Fingers squeeze this upper half of a server drive's case, and air cools it. Datum: plan centre, drive's underside; x rearward; mm.
- Highest point: z 7.45 as drawn, 7.7 with the thickest board and castings.
- Base: outline 105.25×76, corners R3, rim z 5.1; lip 1.3–2.3 inside, top z 6.1; R2.45 bosses, axis z 3.75, at (45, ±38), (-52.6, ±33.5).
- Board: top z 4.77, thinnest 0.13 lower; edges x -48.9, 49.6, y ±35; earthed band 1.2 wide, none at rear below y 2; free ⌀2 spots (12, 0.5), (28, 13.6), (30, -14.5).
- M2 screws into base: (±45.5, ±27.5), heads ⌀6×0.9.
- Chips, 0.4 below, with gap filler between: eight 18×14×1.2, x -31.4, -11.4, y ±8.5, ±25.5; three 7.5×11×1.2, x 15.2, 24.8, 34.4, y 23.6.
- Capacitors 1.5 high: four groups from x 3.6, pitch 9.8: ±3.7 at y -21.8, ±3.9 at y -29.9; one at (38.8, -20.3).
- Label 22×43×0.1 at (-37, 0), not proud.
- Yearly: 200,000.

A die casting in A380 aluminium spreads the chips' heat and, with every hole and well cored, needs no cutting.

Chips of 1.2 and the 0.4 gap put the ceiling at 6.37; with the top at 7.4, that leaves 1.03 of metal. The capacitors would have only 0.1 of air, so pockets 0.12 deep give them 0.22, over 0.91 of metal.

The skirt is 1 thick and stands 0.15 inside the base's outline. Its play on the lip is also 0.15, so the cover can't reach past that outline. Its edge stays 0.15 above the rim, which lets the screws clamp a board 0.13 thin, and it arches over the M3 bosses.

Four bosses press the board at the screws, and wells 1.3 deep above them sink the heads by 0.4. Rails 1.2 wide meet the earthed band and stiffen the plate, and three posts carry a squeeze to the free spots. The label's recess is 0.12 deep.

The part in CadQuery (millimetres):

```python
"""Cover."""

from math import atan2, cos, degrees, hypot, radians, sin, sqrt, tan
import cadquery as cq

OVERALL, WIDTH, HEIGHT, TONGUE_OUT = 112.75, 76, 7.5, 7.5
LENGTH = OVERALL - TONGUE_OUT
TOP_Z = HEIGHT - 0.1  # the standard takes 7 to 7.7; the thickest board and castings give 7.63
CORNER_R = 3
COVER_EDGE_R = 1.3
RIM_Z, SEAM, DRAFT_OUT, DRAFT_IN = 5.1, 0.15, 1, 3  # the hairline lets the screws clamp the thinnest board too
SKIRT = 1.15
LIP = 1
LIP_PLAY = 0.15
ROOT_R = 0.8
WALL = SKIRT + LIP_PLAY + LIP
BOARD_Z, BOARD_T = 3.2, 1.57
BOARD_TOP = BOARD_Z + BOARD_T
TONGUE_W = 18.7
TONGUE_Y = -10.3
BOARD_PLAY = 0.7
BOARD_R = 1
BOARD_REAR, BOARD_SIDE = LENGTH / 2 - WALL - BOARD_PLAY, WIDTH / 2 - WALL - BOARD_PLAY
SCREW_X, SCREW_Y = 45.5, 27.5
SCREWS = [(x, y) for x in (-SCREW_X, SCREW_X) for y in (-SCREW_Y, SCREW_Y)]
WELL_D, WELL_DEPTH, WELL_R = 6.6, 1.3, 0.5
COVER_HOLE = 2.6
CLAMP_D = 6
POSTS, POST_D, POST_DRAFT = [(12, 0.5), (28, 13.6), (30, -14.5)], 2, 20  # in both shells, to carry a grip through the board
MOUNT_Z = HEIGHT / 2
SIDE_X = 45
ARCH_R, ARCH_BLEND = 2.45, 1.2
FRONT_Y = 33.5
BOSS_L = 7
SIDE_MOUNTS = [cq.Plane((SIDE_X, s * WIDTH / 2, MOUNT_Z), (-s, 0, 0), (0, s, 0)) for s in (-1, 1)]
FRONT_MOUNTS = [cq.Plane((-LENGTH / 2, s * FRONT_Y, MOUNT_Z), (0, -1, 0), (-1, 0, 0)) for s in (-1, 1)]
MOUNTS = SIDE_MOUNTS + FRONT_MOUNTS
PIPE_L = 2.5
PIPE_SUNK = 0.1
COLLAR_L = 0.8
PIPE_PLAY = 0.3
COLLAR_X = -LENGTH / 2 + PIPE_SUNK + PIPE_L
BOARD_FRONT = COLLAR_X + COLLAR_L + PIPE_PLAY
LAND, LEDGE_GAP, RAIL_DRAFT = 1.2, 5, 10  # the rear rail stops short of the board's plug-in tongue
REAR_LEDGE_END = TONGUE_Y + TONGUE_W / 2 + LEDGE_GAP
RAIL_X = (BOSS_L + BOARD_PLAY + BOARD_R - LENGTH / 2, SIDE_X - ARCH_R - BOARD_PLAY - BOARD_R)
RAILS = [*[[(x, s * (BOARD_SIDE - LAND / 2)) for x in RAIL_X] for s in (-1, 1)],
         [(BOARD_FRONT + LAND / 2, y) for y in (-SCREW_Y, SCREW_Y)],
         [(BOARD_REAR - LAND / 2, y) for y in (REAR_LEDGE_END - LAND, SCREW_Y)]]
FLASH_H = 1.2
SWITCH_AT = (42.6, -20.3)
CONVERTER_AT = [(3.6 + 9.8 * n, -21.8) for n in range(4)]
BUS_CAP_X, RAIL_CAP_X, RAIL_CAP_Y, SWITCH_CAP_X = 3.7, 3.9, -8.1, -3.8  # from the chip's middle
SWITCH_CAP_AT = (SWITCH_AT[0] + SWITCH_CAP_X, SWITCH_AT[1])
CONVERTER_CAPS_AT = [(x + s * dx, y + dy) for x, y in CONVERTER_AT for dx, dy in ((BUS_CAP_X, 0), (RAIL_CAP_X, RAIL_CAP_Y)) for s in (-1, 1)]
POCKET_L, POCKET_W, POCKET_R, POCKET_DEPTH = 2.5, 3.2, 0.5, 0.12
GAP = 0.4
CEILING_Z = BOARD_TOP + FLASH_H + GAP
LABEL_L = 22
LABEL_W = 43
LABEL_X = -37
LABEL_R = 1
RECESS_PLAY, RECESS_DEPTH = 0.15, 0.12


def level(z):
    return cq.Workplane("XY", origin=(0, 0, z))


def outline(inset=0):
    return (
        cq.Sketch()
        .rect(LENGTH - 2 * inset, WIDTH - 2 * inset)
        .vertices()
        .fillet(max(CORNER_R - inset, ROOT_R))
    )


def arch(plane, gap):
    """The seam's way over a mounting hole, about the hole's axis."""
    rim = RIM_Z - MOUNT_Z + gap
    r, blend = ARCH_R + gap, ARCH_BLEND - gap
    # the middle of the blend, which touches both the rim and the arch
    y = rim + blend
    x = sqrt((r + blend) ** 2 - y**2)
    end_x, end_y = x * r / (r + blend), y * r / (r + blend)
    middle = radians(225) + atan2(y, x) / 2
    mid_x, mid_y = x + blend * cos(middle), y + blend * sin(middle)
    return (
        cq.Workplane(plane)
        .moveTo(-x, rim)
        .threePointArc((-mid_x, mid_y), (-end_x, end_y))
        .threePointArc((0, r), (end_x, end_y))
        .threePointArc((mid_x, mid_y), (x, rim))
        .close()
    )


def post(height):
    """A post that widens from its tip on the board."""
    return cq.Solid.makeCone(POST_D / 2, POST_D / 2 + height * tan(radians(POST_DRAFT)), height)


edge_z, well_z, boss_h = RIM_Z + SEAM, TOP_Z - WELL_DEPTH, CEILING_Z - BOARD_TOP
room = (
    level(edge_z)
    .placeSketch(outline(SKIRT))
    .extrude(CEILING_Z - edge_z, taper=DRAFT_IN)
    .faces(">Z")
    .edges()
    .fillet(ROOT_R / 2)
)
cover = (
    level(edge_z)
    .placeSketch(outline(LIP_PLAY))
    .extrude(TOP_Z - edge_z, taper=DRAFT_OUT)
    .faces(">Z")
    .edges()
    .fillet(COVER_EDGE_R)
    .cut(room)
)
for mount in MOUNTS:
    cover = cover.cut(arch(mount, SEAM).extrude(-WALL))

# bosses that clamp the board
boss = cq.Solid.makeCone(CLAMP_D / 2, CLAMP_D / 2 + boss_h, boss_h)
cover = cover.union(level(BOARD_TOP).pushPoints(SCREWS).eachpoint(lambda loc: boss.moved(loc), True))
cover = cover.union(level(BOARD_TOP).pushPoints(POSTS).eachpoint(lambda loc: post(boss_h).moved(loc), True))

# rails on the board's ground band, which also stiffen the cover
rail_spread = 2 * boss_h * tan(radians(RAIL_DRAFT))
for (ax, ay), (bx, by) in RAILS:
    length = hypot(bx - ax, by - ay) + LAND
    angle = degrees(atan2(by - ay, bx - ax))
    rail = (
        cq.Workplane("XY", origin=((ax + bx) / 2, (ay + by) / 2, BOARD_TOP))
        .slot2D(length, LAND, angle)
        .workplane(offset=boss_h)
        .slot2D(length + rail_spread, LAND + rail_spread, angle)
        .loft()
    )
    cover = cover.union(rail)

# over the tall capacitors
pockets = (
    cq.Sketch()
    .push([*CONVERTER_CAPS_AT, SWITCH_CAP_AT])
    .rect(POCKET_L, POCKET_W)
    .reset()
    .clean()
    .vertices()
    .fillet(POCKET_R)
)
for pocket in pockets:
    roof = pocket.outerWire().translate(cq.Vector(0, 0, CEILING_Z + POCKET_DEPTH))
    mouth = roof.offset2D(POCKET_DEPTH, "intersection")[0].translate(cq.Vector(0, 0, -POCKET_DEPTH))
    cover = cover.cut(cq.Workplane(obj=cq.Solid.makeLoft([roof, mouth])))

wells = level(TOP_Z).pushPoints(SCREWS).circle(WELL_D / 2).extrude(-WELL_DEPTH, taper=DRAFT_IN)
cover = cover.cut(wells).faces(">Z").edges(cq.selectors.RadiusNthSelector(-1)).fillet(WELL_R)
cover = cover.cut(
    level(BOARD_TOP).pushPoints(SCREWS).circle(COVER_HOLE / 2).extrude(well_z - BOARD_TOP, taper=DRAFT_IN)
)

label = (
    cq.Sketch()
    .rect(LABEL_L + 2 * RECESS_PLAY, LABEL_W + 2 * RECESS_PLAY)
    .vertices()
    .fillet(LABEL_R + RECESS_PLAY)
)
cover = cover.cut(
    cq.Workplane("XY", origin=(LABEL_X, 0, TOP_Z)).placeSketch(label).extrude(-RECESS_DEPTH)
)

result = cover
```
